The deck spans the two side frames of a robot module, carries its circuit board, and takes the pull of a central lead screw. Datum: module centre, z up.

- Frames: ledges at z 5.5, screws at x ±15, y ±19.5.
- Board: underside at z 15, screws at x ±24, y ±19.
- Two 3 mm guide rods at (24, −19) and (−24, 19), top ends at z 6. The carrier on them rises to z −6 and must stop there.
- M3 lead screw on the axis. It pulls down with 120 N, 150 at most, through an 8 mm thrust bearing whose underside is at z 2, and an 8 mm disc-spring stack 5.4 mm high below that.
- The screw's motor, 12 × 10 mm, faces down at z 9.3. It sinks up to 2.6 mm with the screw and mustn't turn.
- Motor leads, 1.8 mm, pass upward at the edges.

Fifty a year.

The springs stand well below the frames' ledges, so a flat plate can't carry them. Below a 4 mm plate of 60 × 45.6 mm I put a keel, 13 mm wide, which tapers from the plate's edges down to z −6. At the middle the spring pocket leaves 4.5 mm of its width, and the motor's pocket 12.7 mm of its height: 150 × 39 / 4 over 4.5 × 12.7² / 6 is about 12 MPa, low enough for sintered PA12.

The pocket is 8.5 mm across with its floor at z −3.4, so springs and bearing stack up to the right height on 2.6 mm of nylon. Above it a rectangular pocket, open upward, only keeps the motor from turning; the motor can sink with its screw.

Two bosses reach down to z −6. They hold the rods in reamed sockets and stop the carrier. Four posts carry the board, and forks at the edges guide the leads, with 0.3 mm of play. Two windows pierce the plate.

The model, in FreeCAD:

```python
"""Deck. The lead screw hangs from its keel on the thrust bearing and the disc springs; the pocket only keeps the lift motor from turning."""

import FreeCAD as App
import Part
from FreeCAD import Vector

n20_size = (12, 10)
press = 0.05
deck_z, deck_t, deck_half = 5.5, 4, (30, 22.8)
deck_screws = [(x, y) for x in (-15, 15) for y in (-19.5, 19.5)]
board_z = 15
board_screws = [(x, y) for x in (-24, 24) for y in (-19, 19)]
motor_lead_d = 1.8
track_clip, rope_clip = (-29, 24.7), (41, -16)  # forks on the deck that hold the motors' leads
rod_at, rod_d, rod_z, rod_length = (24, -19), 3, -54, 60
rod_socket_z = rod_z + rod_length + 0.4
guide_z, guide_d = (-33, -6), 7
lead_d = 3
thrust_size = (3, 8, 3.5)
disc_stack = 5.4
lift_face_z, lift_float, lift_pocket_z = 9.3, 2.6, 12.5  # the motor rides on its own screw, and sinks with it as the disc springs give
thrust_z, keel_z, keel_half_x = 2, -6, 6.5


def lead_in(shape, place, d, edge=0.3):
    """Chamfers the mouth of a bore that runs up along z from the place, in the given shape."""
    return shape.cut(Part.makeCone(d / 2 + edge, d / 2 - 0.7, edge + 0.7, place))


def centred_box(length, width, height, z):
    """A box centred on the z axis, with its underside at z."""
    return Part.makeBox(length, width, height, Vector(-length / 2, -width / 2, z))


def rounded_plate(x, y, length, width, radius):
    """A piece of the deck's thickness, centred on x, y, with rounded corners."""
    plate = centred_box(length, width, deck_t, deck_z)
    corners = [e for e in plate.Edges if abs(e.CenterOfMass.z - deck_z - deck_t / 2) < 0.01]
    plate = plate.makeFillet(radius, corners)
    plate.translate(Vector(x, y, 0))
    return plate


rods = [rod_at, (-rod_at[0], -rod_at[1])]

top = deck_z + deck_t
deck = rounded_plate(0, 0, 2 * deck_half[0], 2 * deck_half[1], 3)
for x in (-19, 19):
    deck = deck.cut(rounded_plate(x, 0, 12, 22, 3))

# the forks' slots are round at the inner end and open at the outer end
slot_r = (motor_lead_d + 0.3) / 2
slot_in, slot_out = 1.5 - 4, 1.5 + 4
a = Vector(slot_in + slot_r, slot_r, deck_z)
b = Vector(slot_in + slot_r, -slot_r, deck_z)
slot_wire = Part.Wire([
    Part.Arc(a, Vector(slot_in, 0, deck_z), b).toShape(),
    Part.makePolygon([b, Vector(slot_out, -slot_r, deck_z), Vector(slot_out, slot_r, deck_z), a]),
])
slot = Part.Face(slot_wire).extrude(Vector(0, 0, deck_t))
for (x, y), reach in ((track_clip, 8), ((track_clip[0], -track_clip[1]), 8), (rope_clip, 16)):
    place = App.Placement(Vector(x, y, 0), App.Rotation(Vector(0, 0, 1), 0 if x > 0 else 180)).toMatrix()
    fork = rounded_plate(3 - reach / 2, 0, reach, motor_lead_d + 3.4, 1)
    deck = deck.fuse(fork.transformed(place)).cut(slot.transformed(place))

keel = Part.Face(Part.makePolygon([
    Vector(-keel_half_x, -8, keel_z),
    Vector(-keel_half_x, 8, keel_z),
    Vector(-keel_half_x, deck_half[1], deck_z),
    Vector(-keel_half_x, -deck_half[1], deck_z),
    Vector(-keel_half_x, -8, keel_z),
])).extrude(Vector(2 * keel_half_x, 0, 0))
deck = deck.fuse(keel)
for x, y in board_screws:
    deck = deck.fuse(Part.makeCylinder(2.75, board_z - top, Vector(x, y, top)))
for x, y in rods:  # bosses: they shut the rods in, but for the board screws' 1.7 mm holes, and stop the carrier
    foot = Vector(x, y, guide_z[1])
    deck = deck.fuse(Part.makeCylinder(guide_d / 2, deck_z - guide_z[1], foot))
    deck = deck.cut(Part.makeCylinder((rod_d + press) / 2, rod_socket_z - guide_z[1], foot))
    deck = lead_in(deck, foot, rod_d, 0.5)
for x, y in board_screws:
    deck = deck.cut(Part.makeCylinder(0.85, board_z - deck_z, Vector(x, y, deck_z)))
for x, y in deck_screws:
    deck = deck.cut(Part.makeCylinder(1.2, deck_t, Vector(x, y, deck_z)))
deck = deck.fuse(centred_box(n20_size[0] + 3.5, n20_size[1] + 3.5, lift_pocket_z - top, top))
deck = deck.cut(centred_box(n20_size[0] + 0.5, n20_size[1] + 0.5, lift_pocket_z, lift_face_z - lift_float))
# the thrust bearing's lower ring lies loose on the disc springs, and its balls centre it
deck = deck.cut(Part.makeCylinder(lead_d / 2 + 0.25, top - keel_z + 1, Vector(0, 0, keel_z - 1)))
deck = deck.cut(Part.makeCylinder(thrust_size[1] / 2 + 0.25, top - thrust_z + disc_stack, Vector(0, 0, thrust_z - disc_stack)))

result = deck.removeSplitter()
Part.show(result)
```
